- A post that holds two decks of a drone apart and joins them.
- The lower deck carries a stack of circuit boards, whose screw tips reach 27 mm above it. The upper deck must clear them by at least 2 mm.
- An M3 screw enters each end on the post's axis, by 3.5 to 5 mm.
- A battery on the upper deck presses with 59 N, at worst shared by two posts.
- Some posts stand at the decks' edges, beside wires, so they should be slim and smooth.
- Used outdoors in dry weather.
- 16,000 a year.

At 16,000 a year this should be a plain bar part: a slug of 6061-T6, faced, chamfered and tapped from both ends in a collet, then tumbled.

The length is 30 mm, which leaves 3 mm over the screw tips. The diameter is 6 mm, and it follows from the thread: an M3 hole then has a wall of 1.5 mm. The load doesn't decide it, since 30 N on the 21 mm² around the thread is only 1.4 MPa.

Each end has 6 mm of full thread in an 8 mm hole, so the longest screw stops before it bottoms. The middle stays solid. A round post needs no milling and has no edges to rub wires, and the 0.3 mm chamfers keep its ends flat on the decks.

The part in build123d (millimetres):

```python
"""Standoff."""

import math
from build123d import *

ON_FLOOR = (Align.CENTER, Align.CENTER, Align.MIN)
POST_D, POST_H, POST_THREAD, POST_DRILLED = 6, 30, 6, 8
LEAD_IN = 0.3


def tapped_m3(thread, drilled):
    """The room of a blind M3 hole that goes up from z = 0."""
    core = 2.5 / 2
    with BuildPart(mode=Mode.PRIVATE) as room:
        with BuildSketch(Plane.XZ):
            Polygon((0, 0), (1.5, 0), (1.5, thread), (core, thread), (core, drilled), (0, drilled + core / math.tan(math.radians(59))), align=None)
        revolve(axis=Axis.Z)
    return room.part


hole = tapped_m3(POST_THREAD, POST_DRILLED)
with BuildPart() as post:
    Cylinder(POST_D / 2, POST_H, align=ON_FLOOR)
    chamfer(post.edges().filter_by(GeomType.CIRCLE), LEAD_IN)
    with Locations(Pos(0, 0, 0), Pos(0, 0, POST_H) * Rot(180, 0, 0)):
        add(hole, mode=Mode.SUBTRACT)

result = post.part
```
